This is the fixed nut of a piezo-turned screw actuator. It also mounts the actuator. Lengths are from the holder's face on the knob side.
- Screw: 1/4-80, stainless, greased. Thrust toward the knob is 30 N, or 370 N if forced.
- Holder: split clamp bore, 9.53 mm, 8 mm long. Clamping must not pinch the screw.
- A ring nut, 3/8-40 and 3.2 mm high, tightens against the holder's other face.
- Actuator cover: its seat is 5.2 mm from the datum on the knob side. It has a 9.0 mm bore 3.7 mm long and is bonded on.
- In use, a collar on the screw's tip comes within 14.6 mm of the datum on the nose side.
- The screw must run without shake, and the thread must not seize.

Make 1,200 a year.

Brass runs well on a greased stainless screw, and C360 turns cleanly in a bar lathe with the bore and the seats in one chucking.

A 9.5 mm nose, 12.5 mm long, fits the holder and stops 2.1 mm short of the tip collar. Its last 5.2 mm carry the 3/8-40 thread for the ring nut, which passes the thrust to the holder. At the thread root the wall has about 25 mm² of section, so even 370 N is only 15 MPa.

The 1/4-80 thread is 8 mm long and begins 0.8 mm beyond the holder's face. Through the nose the bore opens to 6.6 mm, so the clamp cannot close the thread on the screw.

A 12 mm shoulder, 5.2 mm long, sits between holder and cover. Beyond it an 8.95 mm spigot, 3.6 mm long, leaves a thin, even gap for adhesive in the cover's bore.

CAD program (build123d, mm):

```python
"""Shank. The fixed nut, which takes all the thrust."""

from build123d import *

EDGE = 0.3
SCREW_D = 6.35
SHANK_D = 9.5
SHANK_L = 12.5
SHOULDER_D = 12
SHOULDER_H = 5.2
SPIGOT_D = 8.95
SPIGOT_H = 3.6
SHANK_CLEAR = 6.6
NUT_Z = 0.8  # the shank's thread begins here, clear of the clamp and the ring nut


def facing(point, way):
    return Plane(origin=point, z_dir=way).location


DOWN = (0, 0, -1)
STANDING, HANGING = (Align.CENTER, Align.CENTER, Align.MIN), (Align.CENTER, Align.CENTER, Align.MAX)


def drill(points, way, d, depth):
    with Locations(*[facing(p, way) for p in points]):
        Cylinder(d / 2, depth, align=HANGING, mode=Mode.SUBTRACT)


with BuildPart() as p:
    Cylinder(SHANK_D / 2, SHANK_L, align=HANGING)
    Cylinder(SHOULDER_D / 2, SHOULDER_H, align=STANDING)
    Cylinder(SPIGOT_D / 2, SHOULDER_H + SPIGOT_H, align=STANDING)
    rims = p.edges().filter_by(GeomType.CIRCLE).sort_by(Axis.Z)
    chamfer([rims[0], rims[-1]], EDGE)
    Hole(SCREW_D / 2)
    drill([(0, 0, -SHANK_L)], DOWN, SHANK_CLEAR, SHANK_L + NUT_Z)

result = p.part
```
